Two identical bearings carry one gear shaft of a small servo, one at each end. Datum: the running face, on the axis.
- Shaft: hardened steel journals, ground to 1.485 mm; about 300 rpm free, and up to 62 N sideways at stall, when it hardly turns.
- The running face also takes light thrust from gear shoulders about 2.5 to 3 mm across, one of them at about 3,600 rpm.
- Held in glass-filled plastic, 1.3 mm thick at the thinner place. The running face stands 0.2 mm proud, and the other end must not pass the plastic's far side. The plastic round it reaches 2.3 mm from the axis.
- It must not turn or creep out.
- The journals enter blind during assembly.
- Greased once; 40,000 a year.

A ball bearing for a 1.5 mm shaft is 4 mm across and would leave only 0.3 mm of plastic round it. The speed is low, so a plain brass bush does the job. Under 62 N the journal presses at about 40 MPa on roughly 1 mm of useful length, but only at a near standstill.

The bush is 3 mm across and 1.5 mm long, which uses the full depth at the thinner place. The bore is sized to 1.5 mm for 0.015 mm of play. The end face is a flat ring, wide enough for the gear shoulders.

The plastic is moulded round the bush, which avoids a press fit that could crack the thin boss. A groove 0.5 mm wide, down to 2.5 mm across, fills with plastic and locks the bush endways, still leaving 0.5 mm of brass. Shrinkage grips it against turning. A 0.15 mm chamfer at the running face catches the journal. All of this is simple turning from rod.

CAD program (OpenSCAD, mm):

```openscad
// Middle bush.

$fn = 96;

MIDDLE_BORE = 1.5;
BUSH_D = 3;
BUSH_L = 1.5;
// the groove that keys a bush into its moulding
BUSH_WAIST_D = 2.5;
BUSH_WAIST_Z = 0.5;
BUSH_WAIST_W = 0.5;
SMALL_LEAD_IN = 0.15;
eps = 0.01;

// A flat-bottomed hole with a chamfered mouth, from z = 0 down.
module seat(d, depth, lead_in) {
    rotate_extrude()
        polygon([
            [0, eps],
            [d / 2 + lead_in, eps],
            [d / 2 + lead_in, 0],
            [d / 2, -lead_in],
            [d / 2, -depth],
            [0, -depth]
        ]);
}

// z = 0 is the face that the gear runs on.
module bush_body() {
    difference() {
        cylinder(d = BUSH_D, h = BUSH_L);
        translate([0, 0, BUSH_WAIST_Z])
            linear_extrude(BUSH_WAIST_W)
                difference() {
                    circle(r = BUSH_D);
                    circle(d = BUSH_WAIST_D);
                }
    }
}

bore = MIDDLE_BORE;

difference() {
    bush_body();
    rotate([180, 0, 0])
        seat(bore, BUSH_L + eps, SMALL_LEAD_IN);
}
```
